Main body of a robot tool changer's passive half. Datum: axis and coupling face (z = 0); angles from +x.

- Meets a 180 mm robot half, whose coding pin needs a 7 mm hole at (0, -35).
- A flat tool flange covers the underside at z = -38: six M8 screws at radius 76, two 8 mm dowels.
- Seats for three locks at radius 52.5 (90, 210, 330 degrees; the last stays empty): M52 × 1.5, 49 mm pilot, floor at z = -30, M12 stud through to a 26 mm flange nut, tightened to as much as 42 kN. Each fitted lock pulls 10.4 kN and pushes sideways 13.2 kN.
- Six M10 × 1 air nipples: at 30 and 150 degrees, 54.5 out and 8 to either side; at 150 degrees, 38 and 22 out. Each needs its own G1/8 port on the rim, at 8 bar; fittings are 14 mm wide.
- An electrical block, 60 mm wide, enters at 270 degrees, back to y = -42.5.
- A rack bracket screws to the rim at any lock seat: two M5 threads, at z = -12 and -32.
- Under 2 kg; 200 a year.

The 2 kg limit rules out steel, which would give over 4 kg. I use 7075-T6: a turned disc, then milled and drilled, and anodised. For 200 a year this needs no casting tools.

The lock floor is 8 mm thick, or 7 mm where the nut is sunk in. The pull shears it at 10.4 kN / (π × 26 × 7 mm) = 18 MPa. Tightening the nut loads it more: at most 42 kN on the same section, or 73 MPa, where 7075-T6 yields in shear near 290 MPa.

The ports lie on flats 74 mm from the axis, under a 12 mm lip that keeps the coupling face round. Three to a flat, 21 mm apart, they leave 7 mm between fittings. That puts four of them beside their nipples, so 12 mm bores from below link each pair, and a 22 mm bore links the innermost. The tool flange shuts these on O-rings in recesses 1.15 mm deep. Every drilling is square to its face; the deepest runs 76 mm.

The block's pocket runs right through the body and is open in front, with dowel holes and M3 threads in its back wall.

CAD program (FreeCAD, mm):

```python
"""Body."""

import FreeCAD as App
import Part
from FreeCAD import Vector
from math import cos, radians, sin, sqrt, tan

BODY_D = 180
BODY_H = 38
EDGE = 0.4
FRONT, LEFT, BACK = 270, 150, 30  # the three flats
FRONT_FLAT = 75.5
FRONT_LIP = 7
PORT_FLAT, PORT_LIP, FACET, FACET_ANGLE = 74, 12, 83, 17  # the back flat repeats the left one
PORT_FLATS = [(a, PORT_FLAT) for a in (LEFT, BACK)] + [(a + side * FACET_ANGLE, FACET) for a in (LEFT, BACK) for side in (1, -1)]
BOLTS, BOLT_R, BOLT_HOLE, BOLT_BORE = 6, 76, 9, 14
BOLT_SINK = 19.5
CODE_AT, CODE_D, CODE_DEPTH = (0, -35), 7, 12  # for a coding pin of the robot half
RACK_D, RACK_Z, RACK_THREAD, RACK_DRILL = 5, (-12, -32), 6.5, 8.5  # for a rack bracket
DOWEL_D = 8
DOWEL_DEPTH = 10
DOWEL_R = 77.5
DOWEL_ANGLES = (229, 71)
DOWEL_TIGHT = DOWEL_D - 0.03
DOWEL_PILOT = DOWEL_D - 0.2
DOWEL_DRILL = 11.5
NUT_FLANGE = 26
NUT_NEST = NUT_FLANGE + 0.5
NUT_SINK = 1
PITCH = {2.5: 0.45, 3: 0.5, 4: 0.7, 5: 0.8, 8: 1.25, 10: 1.5, 12: 1.75}  # ISO 261 coarse
LOCK_R, FITTED, EMPTY = 52.5, (90, 210), 330  # the third seat takes the same sleeve, boss and nut
SEATS = (*FITTED, EMPTY)
SEAT_D, SEAT_DEPTH, MOUTH_D, MOUTH_DEPTH = 49, 30, 54, 2
SEAT_THREAD, SEAT_PITCH, SEAT_THREAD_END, SEAT_RELIEF, SEAT_RELIEF_D = 52, 1.5, 9, 3, 52.4
SEAT_CORE, THREAD_ROOT, FLOOR_HOLE, FLOOR_CHAMFER = 50.4, 0.2, 13, 1.2
NIPPLE_SEAT = 12
PAIR_R, PAIR_HALF, MIDDLE_R, INNER_R = 54.5, 8, 38, 22
NIPPLE_COLLAR = 1.5
NIPPLE_THREAD = 10
NIPPLE_PITCH = 1
NIPPLE_NECK_W = 1.5
SEAL_BORE = 10.2
SEAL_LEAD = 0.25
NIPPLE_NECK_Z = -NIPPLE_COLLAR - NIPPLE_NECK_W
NIPPLE_TAP = 14.5
NIPPLE_DRILL = 17
PORT_D = 9.728
PORT_CORE = 8.8
PORT_TAP = 7.5
PORT_Z, PORT_SPACING = -28, 21
RISER_D, PORT_PAST = 5, 2
LINK_D = 12
LINK_BESIDE = 14
CENTRE_LINK_D = 22
LINK_DEPTH = 22
LINK_LAND = 2
LINK_SEAL_DEPTH = 1.15
BLOCK_W = 60
BLOCK_BACK = -50
TOP_W = 43
TOP_BACK = -42.5
TOP_R = 2.6
POCKET_LEAD = 0.3
WELL_W = 41
WELL_BACK = -51.5
WELL_R = 4.3
POCKET_DEPTH = FRONT_LIP + 0.3
BLOCK_SCREWS = [(0, -18), (0, -25.5)]
BLOCK_SCREW_D = 3
BLOCK_TAP = 7
BLOCK_DRILL = 8.5
BLOCK_PINS = [(5, -15), (-5, -32)]
BLOCK_PIN_D = 3
BLOCK_PIN_DEPTH = 6.5
BLOCK_PIN_TIGHT = BLOCK_PIN_D - 0.02
BLOCK_PIN_PILOT = BLOCK_PIN_D - 0.2
REAM_ROOM = 0.6

UP = Vector(0, 0, 1)
UNDER = Vector(0, 0, -1)


def polar(r, angle, beside=0):
    a = radians(angle)
    return r * cos(a) - beside * sin(a), r * sin(a) + beside * cos(a)


def way(angle):
    return Vector(*polar(1, angle), 0)


def port(flat, beside):
    """A port's mouth and the direction out of its flat."""
    return (*polar(PORT_FLAT, flat, beside), PORT_Z), way(flat)


PAIRS = [(flat, side) for flat in (LEFT, BACK) for side in (1, -1)]
NIPPLE_AT = [polar(PAIR_R, flat, side * PAIR_HALF) for flat, side in PAIRS] + [polar(r, LEFT) for r in (MIDDLE_R, INNER_R)]
PORTS = [port(flat, side * PORT_SPACING) for flat, side in PAIRS] + [port(flat, 0) for flat in (LEFT, BACK)]
PORT_DEPTHS = [PORT_FLAT - r + PORT_PAST for r in (*[PAIR_R] * len(PAIRS), MIDDLE_R, 0)]
RISER_AT = polar(MIDDLE_R, LEFT)
LINK_AT, CENTRE_LINK_AT = [polar(PAIR_R, flat, side * LINK_BESIDE) for flat, side in PAIRS], polar(INNER_R / 2, LEFT)
LINKS = [(LINK_D, LINK_AT), (CENTRE_LINK_D, [CENTRE_LINK_AT])]
RACK_HOLES = [((*polar(BODY_D / 2, a), z), way(a)) for a in SEATS for z in RACK_Z]
SEAT_AT = [polar(LOCK_R, a) for a in SEATS]
BOLT_AT = [polar(BOLT_R, k * 360 / BOLTS) for k in range(BOLTS)]
DOWEL_AT = [polar(DOWEL_R, a) for a in DOWEL_ANGLES]


def outline(points, z=0):
    """A wire with square corners, rounded where they carry a third number."""
    corners = [Vector(p[0], p[1], z) for p in points]
    rounds = []
    for i, corner in enumerate(corners):
        radius = points[i][2] if len(points[i]) == 3 else 0
        to_last = (corners[i - 1] - corner).normalize()
        to_next = (corners[(i + 1) % len(corners)] - corner).normalize()
        middle = corner + (to_last + to_next) * (radius * (1 - sqrt(0.5)))
        rounds.append((corner + to_last * radius, middle, corner + to_next * radius))
    edges = []
    for i, (start, middle, end) in enumerate(rounds):
        edges.append(Part.LineSegment(rounds[i - 1][2], start).toShape())
        if len(points[i]) == 3:
            edges.append(Part.Arc(start, middle, end).toShape())
    return Part.Wire(edges)


def section(points):
    """A closed polygon in the XZ plane."""
    corners = [Vector(x, 0, z) for x, z in points]
    return Part.makePolygon(corners + corners[:1])


def bore(points):
    """The room of a stepped hole."""
    profile = section([(0, points[0][1]), *points] + [(0, points[-1][1])] * (points[-1][0] > 0))
    return Part.Face(profile).revolve(Vector(0, 0, 0), Vector(0, 0, 1), 360)


def placed(room, at, out=UP):
    """A copy of a room with its mouth at a point, facing out."""
    copy = room.copy()
    copy.Placement = App.Placement(Vector(*at), App.Rotation(UP, out))
    return copy


def point_length(d):
    """Length of a 118 degree drill point."""
    return d / 2 / tan(radians(59))


def drill_end(d, depth):
    return [(d / 2, -depth), (0, -depth - point_length(d))]


def mouth_of(d):
    return [(d / 2 + EDGE, 0), (d / 2, -EDGE)]


def tapped(d, thread, depth, core=None):
    core = core or d - PITCH[d]
    return bore([(d / 2, 0), (d / 2, -thread), (core / 2, -thread), *drill_end(core, depth)])


def reamed(d, depth):
    """A hole for one of the block's dowels."""
    return bore([*mouth_of(d), (d / 2, -depth), (BLOCK_PIN_PILOT / 2, -depth), *drill_end(BLOCK_PIN_PILOT, depth + REAM_ROOM)])


def seat(thread_d):
    """A lock seat: collar recess, M52 x 1.5, its relief, the pilot bore, and the hole for the boss's stud."""
    relief_end = -SEAT_THREAD_END - SEAT_RELIEF
    return bore([*mouth_of(MOUTH_D), (MOUTH_D / 2, -MOUTH_DEPTH), (thread_d / 2, -MOUTH_DEPTH), (thread_d / 2, -SEAT_THREAD_END),
                 (SEAT_RELIEF_D / 2, -SEAT_THREAD_END), (SEAT_RELIEF_D / 2, relief_end), (SEAT_D / 2, relief_end), (SEAT_D / 2, -SEAT_DEPTH),
                 (FLOOR_HOLE / 2 + FLOOR_CHAMFER, -SEAT_DEPTH), (FLOOR_HOLE / 2, -SEAT_DEPTH - FLOOR_CHAMFER), (FLOOR_HOLE / 2, -BODY_H)])


def thread_turn():
    """One turn of the seat thread's 60 degree groove."""
    inner, outer, root = SEAT_CORE / 2 - 0.1, SEAT_THREAD / 2, THREAD_ROOT / 2
    flank = root + (outer - inner) * tan(radians(30))
    lead = Part.Wire(Part.makeHelix(SEAT_PITCH, SEAT_PITCH, outer))
    return lead.makePipeShell([section([(inner, -flank), (outer, -root), (outer, root), (inner, flank)])], True, True)


def tee(nose_w, shoulder_y, radius, front, play=0, back=TOP_BACK):
    """Corners of the electrical block's plan: full width in front, a narrower nose behind."""
    wing, nose = BLOCK_W / 2 - play, nose_w / 2 - play
    right = [(wing, front), (wing, shoulder_y - play, radius - play), (nose, shoulder_y - play, radius + play), (nose, back, radius - play)]
    return right + [(-x, *rest) for x, *rest in reversed(right)]


body = Part.makeCylinder(BODY_D / 2, BODY_H, Vector(0, 0, -BODY_H))
body.rotate(Vector(0, 0, 0), Vector(0, 0, 1), FRONT)  # the seam goes where the well is cut
body = body.makeChamfer(EDGE, [e for e in body.Edges if isinstance(e.Curve, Part.Circle)])

# Three flats, each under a lip of the coupling face; the port flats end in facets
for angle, flat, lip in ((FRONT, FRONT_FLAT, FRONT_LIP), *[(*cut, PORT_LIP) for cut in PORT_FLATS]):
    box = Part.makeBox(BODY_D, BODY_D, BODY_H, Vector(flat, -BODY_D / 2, -lip - BODY_H))
    box.rotate(Vector(0, 0, 0), Vector(0, 0, 1), angle)
    body = body.cut(box)

# Pocket and well for the electrical block, with a lead-in
pocket = Part.Face(outline(tee(TOP_W, BLOCK_BACK, TOP_R, -BODY_D)))
body = body.cut(pocket.extrude(Vector(0, 0, -POCKET_DEPTH)))
lead_in = Part.makeLoft([outline(tee(TOP_W, BLOCK_BACK, TOP_R, -BODY_D, -out, TOP_BACK + out), out - POCKET_LEAD) for out in (0, 1)], True)
body = body.cut(lead_in)
well = Part.Face(outline(tee(WELL_W, WELL_BACK, WELL_R, -BODY_D)))
body = body.cut(well.extrude(Vector(0, 0, -BODY_H))).removeSplitter()

screw = tapped(BLOCK_SCREW_D, BLOCK_TAP, BLOCK_DRILL)
body = body.cut([placed(screw, (x, TOP_BACK, z), Vector(0, -1, 0)) for x, z in BLOCK_SCREWS])
pin = reamed(BLOCK_PIN_TIGHT, BLOCK_PIN_DEPTH)
body = body.cut([placed(pin, (x, TOP_BACK, z), Vector(0, -1, 0)) for x, z in BLOCK_PINS])

fitted_seat = seat(SEAT_THREAD)
body = body.cut([placed(fitted_seat, polar(LOCK_R, a)) for a in FITTED])
empty_at = polar(LOCK_R, EMPTY)
body = body.cut(placed(seat(SEAT_CORE), empty_at))
turn = thread_turn()
body = body.cut([placed(turn, (*empty_at, -k * SEAT_PITCH)) for k in range(2, 2 + round(SEAT_THREAD_END / SEAT_PITCH))])
body = body.cut([Part.makeCylinder(NUT_NEST / 2, NUT_SINK, Vector(*at, -BODY_H)) for at in SEAT_AT])

bolt = bore([*mouth_of(BOLT_BORE), (BOLT_BORE / 2, -BOLT_SINK), (BOLT_HOLE / 2, -BOLT_SINK), (BOLT_HOLE / 2, -BODY_H)])
body = body.cut([placed(bolt, at) for at in BOLT_AT])
body = body.cut(placed(bore(mouth_of(CODE_D) + drill_end(CODE_D, CODE_DEPTH)), CODE_AT))
dowel = bore([*mouth_of(DOWEL_TIGHT), (DOWEL_TIGHT / 2, -DOWEL_DEPTH), (DOWEL_PILOT / 2, -DOWEL_DEPTH),
              *drill_end(DOWEL_PILOT, DOWEL_DRILL)])
body = body.cut([placed(dowel, (*at, -BODY_H), UNDER) for at in DOWEL_AT])
rack = tapped(RACK_D, RACK_THREAD, RACK_DRILL)
body = body.cut([placed(rack, at, out) for at, out in RACK_HOLES])

# Air: nipple seats, ports and the upright bores between them
core = (NIPPLE_THREAD - NIPPLE_PITCH) / 2
nipple = bore([*mouth_of(NIPPLE_SEAT), (NIPPLE_SEAT / 2, -NIPPLE_COLLAR), (SEAL_BORE / 2 + SEAL_LEAD, -NIPPLE_COLLAR),
               (SEAL_BORE / 2, -NIPPLE_COLLAR - SEAL_LEAD), (SEAL_BORE / 2, NIPPLE_NECK_Z), (NIPPLE_THREAD / 2, NIPPLE_NECK_Z),
               (NIPPLE_THREAD / 2, -NIPPLE_TAP), (core, -NIPPLE_TAP), (core, -NIPPLE_DRILL)])
body = body.cut([placed(nipple, at) for at in NIPPLE_AT])
for (mouth, out), depth in zip(PORTS, PORT_DEPTHS):
    body = body.cut(placed(tapped(PORT_D, PORT_TAP, depth, PORT_CORE), mouth, out))
body = body.cut(placed(bore([(RISER_D / 2, 0), *drill_end(RISER_D, -PORT_Z)]), RISER_AT))
for d, places in LINKS:
    link = bore([(d / 2 + LINK_LAND, 0), (d / 2 + LINK_LAND, -LINK_SEAL_DEPTH), (d / 2, -LINK_SEAL_DEPTH), (d / 2, -LINK_DEPTH)])
    body = body.cut([placed(link, (*at, -BODY_H), UNDER) for at in places])

result = body
Part.show(result)
```
